A gas spring helps lift a robot's arm, and each of its ends swings on an overhung pin. Please design that pin.

Datum is the face of the iron boss that holds it. The boss has a 60 mm bore, 100 mm deep, with an M12 thread in the middle of its floor. The spring's eye carries a spherical roller bearing of 40 mm bore and 28 mm width, whose middle stands 53 mm out from the boss. A cap outside the bearing clamps its inner ring, drawn in by one long M12 screw that reaches the thread in the boss.

The spring pushes with up to 38 kN; design for 45 kN with shocks. The direction changes as the arm moves, and the pin must never work loose. It need not come out again. We build 800 a year.

At the boss 45 kN × 53 mm gives 2,385 N·m. A 60 mm round with a 13.5 mm hole has about 21,150 mm³ of section modulus, so it sees 113 MPa. I therefore let the full 60 mm run on 6 mm past the boss: a step at that face would raise the stress just where it peaks.

The pin is turned from quenched and tempered 42CrMo4 bar, then ground. Its stub is 0.08 mm larger than the bore and goes in shrunk by cold, which holds it against a turning load.

Outside the boss a cone leads down to a 50 mm shoulder for the bearing's inner ring. The 40 mm journal starts with a 1 mm radius, as 45 kN × 14 mm still bends its root by about 100 MPa. It ends 1 mm short of the ring's outer face, so the cap clamps the ring and not the pin. The M12 screw's hole is drilled from both ends.

CAD program (CadQuery, mm):

```python
"""Spring pin, along Z: the boss's face lies at Z = 222, and the journal points to +Z."""

import cadquery as cq

SPRING_SIDE = 275
SHRINK_FIT = 0.08  # interference of a spring pin (H7/u6), which goes in cooled by liquid nitrogen
CLEARANCE = {12: 13.5}  # ISO 273

SPRING_BEARING_BORE, SPRING_BEARING_WIDTH = 40, 28
SPRING_BOSS, SPRING_STUB, SPRING_ROOT_R = 222, (60, 100), 1  # the face that a spring pin stands out of; its stub, and the radius at its journal's root
EDGE = 0.8

SPRING_RACE = [SPRING_SIDE + s * SPRING_BEARING_WIDTH / 2 for s in (-1, 1)]
SPRING_PIN_ENDS = (SPRING_BOSS - SPRING_STUB[1], SPRING_RACE[1] - 1)
SPRING_PIN_D = SPRING_STUB[0] + SHRINK_FIT

stub_r, collar_r, journal_r = SPRING_PIN_D / 2, 50 / 2, SPRING_BEARING_BORE / 2
bottom, top = SPRING_PIN_ENDS
race = SPRING_RACE[0]

pin = (
    cq.Workplane("XZ")
    .moveTo(0, bottom)
    .lineTo(stub_r - EDGE, bottom)
    .lineTo(stub_r, bottom + EDGE)
    .lineTo(stub_r, SPRING_BOSS + 6)
    .lineTo(collar_r, race - 3)
    .lineTo(collar_r, race - EDGE)
    .lineTo(collar_r - EDGE, race)
    .lineTo(journal_r + SPRING_ROOT_R, race)
    .tangentArcPoint((journal_r, race + SPRING_ROOT_R), relative=False)
    .lineTo(journal_r, top - EDGE)
    .lineTo(journal_r - EDGE, top)
    .lineTo(0, top)
    .close()
    .revolve(360, (0, 0, 0), (0, 1, 0))
)

result = pin.faces(">Z").workplane(origin=(0, 0, top)).hole(CLEARANCE[12])
```
